The cable of a pipe crawler pulls on a toggle, and the toggle needs a hinge on the hull's stern wall. Please design that hinge.

Take the hinge pin's axis as datum. It is level and runs across the crawler. The wall is 18 mm forward of it and has two M5 threads, 18.5 mm to either side, at the pin's height. The rear camera screws into the same wall: its round flange, 24 mm across and 14 mm high, is centred 29 mm to the right of the hinge's middle, looking forward, and 16 mm above the pin. The pin is a 6 mm shoulder screw with a 20 mm shoulder. The toggle is 12 mm wide and ends in a round 7 mm beyond the pin. By 8 mm behind the pin it has grown to 20 mm high. It must swing from hanging down, through aft, to straight up.

The pull acts on the toggle 22 mm behind the pin. It is 500 N at any of those angles, and up to 30 degrees to either side. Everything is under dirty water. We need 100 a year.

I mill it from a 6061 block, with both ears rounded and drilled in one set-up so that the pin's holes line up, and anodise it.

The pin's shoulder sets 20 mm over the ears. A 12.6 mm gap gives the toggle 0.3 mm a side and leaves ears 3.7 mm thick. The gap runs 10 mm forward of the pin, 3 mm past the toggle's end. At 30 degrees the side pull is 250 N. If one ear takes it all at its tip, 17 mm from its root, it sees 4.3 N m on 14 x 3.7 mm, about 133 MPa. The twist, 250 N x 22 mm, goes through the pin as some 340 N along each ear.

The ears, and the base between them, are only 14 mm high, so the toggle's shoulders pass under them when it hangs. The 5 mm base is 49 mm long to reach the two screws. An upward pull tips the base: 500 x 18 / 7 / 2 = 640 N more on each M5, which it bears easily.

On both sides of the ears the base is 12 mm high, with ends of 6 mm radius, and its right end clears the camera's flange by 1.1 mm. At 14 mm high it would clear it by only 0.14 mm, and the 5.5 mm holes let it shift 0.25 mm on its screws, so the two could touch. Between the ears it stays 14 mm high, which keeps the edge it tips on 7 mm from the screws.

The model, in CadQuery:

```python
"""Tow clevis. Holds the toggle on a level pin, so that the tether can lead straight up a manhole. Drawn from the pin"""

import cadquery as cq

CLEAR = {2: 2.4, 2.5: 2.9, 3: 3.4, 4: 4.5, 5: 5.5}
END_WALL = 6
ROOM_Y = 148
TOW_Y = -172
TOW_SCREW_X = 18.5
TOW_PIN = 6
FORK = 20
FORK_GAP = 12.6
FORK_R = 7
FORK_DEPTH = 10
CLEVIS_BASE = 5
CLEVIS_BASE_H = 12  # beside the ears, where the rear camera's flange is near

WALL_Y = ROOM_Y + END_WALL
CLEVIS_L = -WALL_Y - TOW_Y

base = (
    cq.Workplane("XZ", origin=(0, CLEVIS_L, 0))
    .slot2D(2 * TOW_SCREW_X + CLEVIS_BASE_H, CLEVIS_BASE_H)
    .pushPoints([(s * TOW_SCREW_X, 0) for s in (-1, 1)])
    .circle(CLEAR[5] / 2)
    .extrude(CLEVIS_BASE)
)

fork = (
    cq.Workplane("YZ")
    .moveTo(CLEVIS_L, -FORK_R)
    .lineTo(0, -FORK_R)
    .threePointArc((-FORK_R, 0), (0, FORK_R))
    .lineTo(CLEVIS_L, FORK_R)
    .close()
    .moveTo(0, 0)
    .circle((TOW_PIN + 0.1) / 2)
    .extrude(FORK / 2, both=True)
    .cut(cq.Workplane("XY").box(FORK_GAP, 2 * FORK_DEPTH, FORK))
)

clevis = base.union(fork)

result = clevis
```
